Joining piston and fork in a 40 mm air cylinder, this rod carries up to 754 N and slides up to 51 mm through a 12 mm sintered bush and a 12 mm lip seal, fork end first when it is fitted. The fork has an M8 thread 12.5 mm deep, and with the clamp locked its end face lies 75.9 mm from the cylinder's floor, which the piston must not touch; the piston is 16 mm long with an M8 thread that starts 4 mm in, behind an 8.6 mm bore whose mouth flares to 9.4 over the first 1.3 mm. Air at 6 bar must not leak along that thread, the rod is screwed in from the piston's end, and 1,500 a year are needed.

A seal and a bush ask for a hard, smooth surface, so I take C45 bright bar, turn both ends, grind it to 11.95 and chrome it to 11.97. The shoulders are 78 mm apart, which keeps the piston 2.1 mm off the floor when locked.

The fork's end has a 2 mm long cone down to 10.6, so the lip seal slides over it unhurt. Its M8 stud is 10.5 long. The piston's end keeps a wide shoulder instead, with only a 0.3 mm edge break, because soft aluminium bears on it.

Between shoulder and thread sits an O-ring 6 x 1.5 on a 6.2 mm neck. In the 8.6 bore it has 1.2 mm of room, a squeeze of a fifth. A collar, 8.5 across and 1.5 long, keeps the ring off the flared mouth. The necks see 754 / 30 = 25 MPa.

A 1.5 mm slot in the piston's end takes the screwdriver.

CAD program (CadQuery, mm):

```python
"""Piston rod. From the fork's shoulder at z = 0 to the piston's"""

import cadquery as cq

EDGE = 0.3  # edge break and lead-in
RUNNING = 0.03  # play of the plated rod in its bush
ROD_D, ROD_L, ROD_M = 12, 78, 8
FORK_STUD, PISTON_STUD, NECK_D, NECK_L = 10.5, 15.5, 6.2, 2.5
CHROME = 0.01
ROD_GROUND = ROD_D - RUNNING - 2 * CHROME  # f7 once it is plated
ROD_LEAD = (2, 0.7)  # the seal slides over it
DRIVER_SLOT = (1.5, 2)
NECK_SEAT_D = 8.6
ROD_COLLAR_D, ROD_COLLAR_L = NECK_SEAT_D - 0.1, 1.5  # keeps the O-ring off the lead-in, whichever side the air is on


def turned(profile):
    """A solid of revolution about z from corners (diameter, z)."""
    return (
        cq.Workplane("XZ")
        .polyline([(d / 2, z) for d, z in profile])
        .close()
        .revolve(360, (0, 0), (0, 1))
    )


def rod_stud(tip, foot):
    """A threaded stud and its neck as (diameter, distance from the rod's shoulder), from the tip inward."""
    return [(ROD_M - 2, tip), (ROD_M, tip - 1), (ROD_M, foot + NECK_L), (NECK_D, foot + NECK_L), (NECK_D, foot)]


FORK_END = [*rod_stud(FORK_STUD, 0), (ROD_GROUND - 2 * ROD_LEAD[1], 0), (ROD_GROUND, -ROD_LEAD[0])]
PISTON_END = [*rod_stud(PISTON_STUD, ROD_COLLAR_L), (ROD_COLLAR_D, ROD_COLLAR_L), (ROD_COLLAR_D, 0), (ROD_GROUND - 2 * EDGE, 0), (ROD_GROUND, -EDGE)]

rod = turned([(0, -FORK_STUD), *[(d, -z) for d, z in FORK_END], *[(d, ROD_L + z) for d, z in reversed(PISTON_END)], (0, ROD_L + PISTON_STUD)])
slot = (
    cq.Workplane("XY", origin=(0, 0, ROD_L + PISTON_STUD))
    .rect(ROD_D, DRIVER_SLOT[0])
    .extrude(-DRIVER_SLOT[1])
)

result = rod.cut(slot)
```
